- Carries one 10 kV phase, 2.3 A, through a porcelain bushing into an oil-filled transformer, and clamps the bushing's seals.
- Datum: the underside of a 2 mm cushion beneath the porcelain; heights are upward.
- The porcelain runs from 2 to 302, with a 16 mm bore.
- Above it a sealing cap ends at 314. On this come an M12 nut, 10.8 high, a 5 mm bar, a 3 mm spring washer and a second such nut. The standard terminal is M12.
- Below the datum, a threaded collar 12 thick bears on the cushion. A copper lead is brazed to the part under the collar and needs at least 6 mm.
- Hot oil below, weather-protected air above.
- 450 a year.

The terminal standard sets M12, so a plain 12 mm rod does the whole job, with 2 mm of room all round in the bore. Brass C360 threads cleanly, takes a brazed lead and doesn't rust above the oil. At 2.3 A its section hardly matters.

The length follows from the stack. The last nut ends at 314 + 10.8 + 5 + 3 + 10.8 = 343.6; the rod goes to 350, so the nut is fully engaged past the 1 mm bevel. Below the datum it reaches 20: 12 for the collar and 8 for the brazed lead. That makes 370 in all.

Each end is threaded for 40. The upper thread thus starts at 310, below the cap's top, and the first nut can draw the seal down. A separate collar saves turning the whole rod from thicker bar.

CAD program (OpenSCAD, mm):

```openscad
// HV stem.

$fn = 96;

CUSHION_T = 2;
HV_BUSH_H = 200;
HV_BUSH_TAIL = 100;
STEM_D = 12;
STEM_TAIL = 20;
STEM_FREE = 36;
STEM_CAP_H = 12;
HV_STEM_L = CUSHION_T + HV_BUSH_TAIL + HV_BUSH_H + STEM_CAP_H + STEM_FREE;

// Threaded M12 at both ends; its collar bears on a cushion under the porcelain at z = 0, and the lead is brazed below it.
module stem(top) {
    r = STEM_D / 2;
    rotate_extrude()
        polygon([
            [0, -STEM_TAIL],
            [r - 1, -STEM_TAIL],
            [r, 1 - STEM_TAIL],
            [r, top - 1],
            [r - 1, top],
            [0, top]
        ]);
}

stem(HV_STEM_L);
```
